The robot's battery needs a seat that a technician can empty from the rear. Measure from the mounting surface, under the middle of the pack; +y is rearward.

- Pack: 246 mm (x) × 132 mm (y) × 108 mm high, 6.5 kg. It stands on three runners, 4 mm high and 16 mm wide, at x = 0 and ±95 mm.
- Mounting surface: M4 threads at x = ±70 mm, y = −25 and +43 mm.
- Ceiling 123 mm above the surface. The pack must lift and slide out rearward beneath it.
- A hold-down strap comes over the top. Its legs' inner faces are at x = ±132 mm, each with two M3 screws at y = ±10 mm, 18 mm up.
- No strap screw, even one too long, may reach the pack.
- Bumps push the pack sideways with up to 190 N.
- Indoor air, occasional damp. 800 a year.

The seat must hold the pack on four sides and still let it out under a low ceiling. A floor with four upturned lips does that from one blank: 3 mm S235, laser-cut, bent and zinc plated against damp. The corners stay open, so the lips need no welding.

The lips leave 1 mm of play round the pack. Those at front and rear rise 11 mm above the floor. On a 3 mm floor the pack has 12 mm of headroom, so it clears the rear lip with 1 mm left.

The side lips rise to 26 mm, because they carry the strap's fixings at 18 mm. Holes of 5.4 mm take clinched standoffs, 8 mm long, which reach from the lip's inner face out to the strap at 132 mm. Their inner ends are closed, so a long screw bottoms there and not in the pack.

Four 4.5 mm holes match the M4 threads. They lie between the runners, where low screw heads fit under the pack.

The part in CadQuery (millimetres):

```python
"""Battery tray."""

import cadquery as cq

CLEAR = {3: 3.4, 4: 4.5, 5: 5.5, 6: 6.6, 8: 9, 10: 11}


def four(x, y, at=(0, 0)):
    return [(at[0] + i * x, at[1] + j * y) for j in (-1, 1) for i in (-1, 1)]


CASTOR_Y = 286
BATTERY = (246, 132, 104)
BATTERY_Y = 277
SHEET_T = 3
TRAY_PLAY = 1
TRAY_LIPS = (26, 14)  # at the sides and at the ends: the battery lifts over the rear one
STRAP_SCREWS_Y, STRAP_SCREW_Z = (-10, 10), 18
STRAP_STANDOFF = (5.4, 8, 5)  # shank, length and thread; its closed end lies flush inside the tray, so no screw can reach the battery
TRAY_HOLES = four(70, 34, at=(0, CASTOR_Y - BATTERY_Y))


def bent(plane, half, lip, t):
    """Section of a bent sheet round its middle line; the inside radius is one thickness."""
    outside = half + t / 2
    inside = outside - t
    flat = outside - 2 * t
    return (
        cq.Workplane(plane)
        .moveTo(-outside, lip)
        .lineTo(-outside, 2 * t)
        .tangentArcPoint((-flat, 0), relative=False)
        .lineTo(flat, 0)
        .tangentArcPoint((outside, 2 * t), relative=False)
        .lineTo(outside, lip)
        .lineTo(inside, lip)
        .lineTo(inside, 2 * t)
        .tangentArcPoint((flat, t), relative=False)
        .lineTo(-flat, t)
        .tangentArcPoint((-inside, 2 * t), relative=False)
        .lineTo(-inside, lip)
        .close()
    )


TRAY_X, TRAY_Y = (size / 2 + TRAY_PLAY + SHEET_T / 2 for size in BATTERY[:2])

sides = bent("XZ", TRAY_X, TRAY_LIPS[0], SHEET_T).extrude(TRAY_Y - 3 * SHEET_T, both=True)
ends = bent("YZ", TRAY_Y, TRAY_LIPS[1], SHEET_T).extrude(TRAY_X - 3 * SHEET_T, both=True)

floor_holes = (
    cq.Workplane("XY")
    .pushPoints(TRAY_HOLES)
    .circle(CLEAR[4] / 2)
    .extrude(2 * SHEET_T, both=True)
)
strap_holes = (
    cq.Workplane("YZ")
    .pushPoints([(y, STRAP_SCREW_Z) for y in STRAP_SCREWS_Y])
    .circle(STRAP_STANDOFF[0] / 2)
    .extrude(TRAY_X + SHEET_T, both=True)
)

result = sides.union(ends).cut(floor_holes).cut(strap_holes)
```
